A guard must close off the belt drive at one conveyor side's head end. Take x outward from the belt beam's outer face, y toward the infeed and z up from the main shaft's axis. The turning hub ends at x 121 mm and the side belt at x 124; the 25 mm shaft passes on outward, under a separate cap on three M5 screws on a 58 mm circle. A head plate, x 0 to 15, ends at y −58 with an M5 thread at x 7.5, z 0. The side beam starts at y 390, from z 43 to 83, with M5 slots on top at x 51 and 91. A support fills x 0 to 30, y 216 to 264; carriages pass below z −65. The side belt's face at x 18 stays free. A separate lip screws under the top at x 37, y −42 and 227. Ten are needed a year.

Apart from the shaft, everything that turns ends by x 124 mm, so a five-sided box open toward the beam covers it and comes off outward in one piece. It is laser cut from 2 mm S355, bent and painted.

The outer wall's inside is at x 134, which leaves 10 mm to the side belt. The top rests on the side beam at z 83 and stops at x 23, 5 mm behind the belt's face. The floor's underside is at z −61, 4 mm above the carriages, and is notched 4 mm clear of the support on each side. The front wall's corners are left open, by 0.8 mm under the top and 3 mm at the floor, and need no welding.

A 36.4 mm hole passes the shaft. Three press-in nuts around it take the cap, because nobody can hold a nut inside. One screw into the head plate and two through slots into the beam hold the guard.

The front inner corner is closed as well. If the floor between x 3 and 34 started only at y −22, it would leave a hole 31 mm wide and 36 mm long, and the hub's 70 mm pulley flange turns some 30 mm above it, within a finger's reach. So this strip of floor starts at y −55, and the front wall reaches in to x 0 right down to the floor.

A flat floor would still leave a slot 16.5 mm high under the head plate, whose underside is at z −42.5. The floor's edge at x 3 is therefore turned up to z −48, from the front as far as the support's notch, which leaves 5.5 mm. It goes no higher, because it has to pass under a belt roller at z −45 when the guard comes off.

The part in build123d (millimetres):

```python
"""Right box guard. Built about the point where the main shaft leaves it."""

import math
from build123d import *

RIGHT, LEFT, BACK, FRONT, UP, DOWN = (1, 0, 0), (-1, 0, 0), (0, 1, 0), (0, -1, 0), (0, 0, 1), (0, 0, -1)
ORIGIN = (0, 0, 0)
BOTH = (-1, 1)
STANDING = (Align.CENTER, Align.CENTER, Align.MIN)
CUT = Mode.SUBTRACT
CLEAR = {3: 3.4, 4: 4.5, 5: 5.5, 6: 6.6, 8: 9, 10: 11}
PRESS_NUT_D = 6.5
SHEET = 2
BLOCK_W = 48
PLATE_T = 15
GRID = 40
SLOT = GRID / 2
SHAFT_Y = -240
SHAFT_Z = 872
OUTER_FACE = 321
SIDE_X = 392
SIDE_Z = 915
PLATE_W = 85
HEAD_NOSE = 58
COVER_Z, COVER_IN, COVER_OUT = SIDE_Z + GRID, 344, 457
GUARD_Y, GUARD_FLOOR = (SHAFT_Y - HEAD_NOSE - SHEET, 216), 811
GUARD_SCREW_Y = 185
LIP_SCREWS = [(358, -282), (358, -13)]
CAP_D = 42.4
CAP_CIRCLE = 58
CAP_SCREWS = [(CAP_CIRCLE / 2 * math.cos(math.radians(a)), CAP_CIRCLE / 2 * math.sin(math.radians(a))) for a in (0, 120, 240)]
GUARD_SLOT = 20


def at(origin, z=UP, x=None, side=1):
    """A place with its Z and X directions; side -1 gives its twin on the left."""
    flip = lambda v: Vector(side * Vector(v).X, Vector(v).Y, Vector(v).Z)
    x = x or (BACK if abs(Vector(z).X) > 0.7 else RIGHT)
    across = Vector(x) - Vector(z) * Vector(x).dot(Vector(z))
    return Plane(flip(origin), flip(across), flip(z)).location


def block(x0, x1, y0, y1, z0, z1, mode=Mode.ADD):
    with Locations(((x0 + x1) / 2, (y0 + y1) / 2, (z0 + z1) / 2)):
        Box(abs(x1 - x0), abs(y1 - y0), abs(z1 - z0), mode=mode)


def boss(d, spots, length, way=UP, mode=Mode.ADD):
    with Locations(*[at(spot, way) for spot in spots]):
        Cylinder(d / 2, length, align=STANDING, mode=mode)


def drill(d, spots, depth, way=DOWN):
    boss(d, spots, depth, way, CUT)


def slots(length, width, spots, depth, way=DOWN, along=RIGHT, mode=CUT):
    with BuildSketch(*[Plane(at(spot, way, along)) for spot in spots], mode=Mode.PRIVATE) as sketch:
        SlotOverall(length, width)
    extrude(sketch.sketch, depth, dir=way, mode=mode)


def flange(a, b, out, fold, t, leg):
    """Bends a leg at right angles off the sheet's edge a-b, toward fold; the inside radius is one thickness."""
    with BuildSketch(Plane(a, out, Vector(out).cross(Vector(fold))), mode=Mode.PRIVATE) as section:
        with BuildLine():
            CenterArc((0, t), t, -90, 90)
            Polyline((t, t), (t, t + leg), (2 * t, t + leg), (2 * t, t))
            CenterArc((0, t), 2 * t, -90, 90)
            Line((0, -t), (0, 0))
        make_face()
    edge = Vector(b) - Vector(a)
    extrude(section.sketch, edge.length, dir=edge.normalized())


t = SHEET
front, back = GUARD_Y[0] + 2 * t - SHAFT_Y, GUARD_Y[1] - SHAFT_Y
low, high, depth = GUARD_FLOOR + 2 * t - SHAFT_Z, COVER_Z - t - SHAFT_Z, COVER_OUT - COVER_IN
with BuildPart() as part:
    block(-t, 0, front, back, low, high)
    flange((-t, front + 1, high), (-t, back, high), UP, LEFT, t, depth - 2 * t)
    flange((-t, front + 1, low), (-t, back, low), DOWN, LEFT, t, depth - 15)
    flange((-t, front, low + 1), (-t, front, high - 1), FRONT, LEFT, t, depth - 2 * t)
    block(-depth, -3 * t, front - 2 * t, front - t, low - t + 0.8, high + t - 0.8)
    block(-depth, -3 * t, front - 2 * t, front + 1, high + t, high + 2 * t)
    reach = COVER_OUT - OUTER_FACE - 3  # floor and rear wall come up to the beam
    flange((-t, back, low + 1), (-t, back, SIDE_Z - 3 - SHAFT_Z), BACK, LEFT, t, reach - 2 * t)
    edge, end = 2 * t - reach, -BLOCK_W / 2 - 4 - SHAFT_Y
    block(edge, -3 * t, front + 1, end, low - 2 * t, low - t)
    flange((edge, front + 1, low - t), (edge, end, low - t), LEFT, UP, t, 9)  # keeps fingers out under the head plate, and passes under the roller
    block(-reach, -3 * t, BLOCK_W / 2 + 4 - SHAFT_Y, back, low - 2 * t, low - t)
    block(OUTER_FACE - COVER_OUT, -depth, front - 2 * t, front - t, low - t + 0.8, PLATE_W / 2)
    drill(CAP_D - 6, [ORIGIN], t, LEFT)
    drill(PRESS_NUT_D, [(0, v, u) for u, v in CAP_SCREWS], t, LEFT)
    drill(CLEAR[6], [(x - COVER_OUT, y - SHAFT_Y, high + t) for x, y in LIP_SCREWS], t, UP)
    slots(GUARD_SLOT, CLEAR[5], [(SIDE_X + k * SLOT - COVER_OUT, GUARD_SCREW_Y - SHAFT_Y, high + t) for k in BOTH], t, UP)
    drill(CLEAR[6], [(OUTER_FACE + PLATE_T / 2 - COVER_OUT, front - t, 0)], t, FRONT)

result = part.part
```
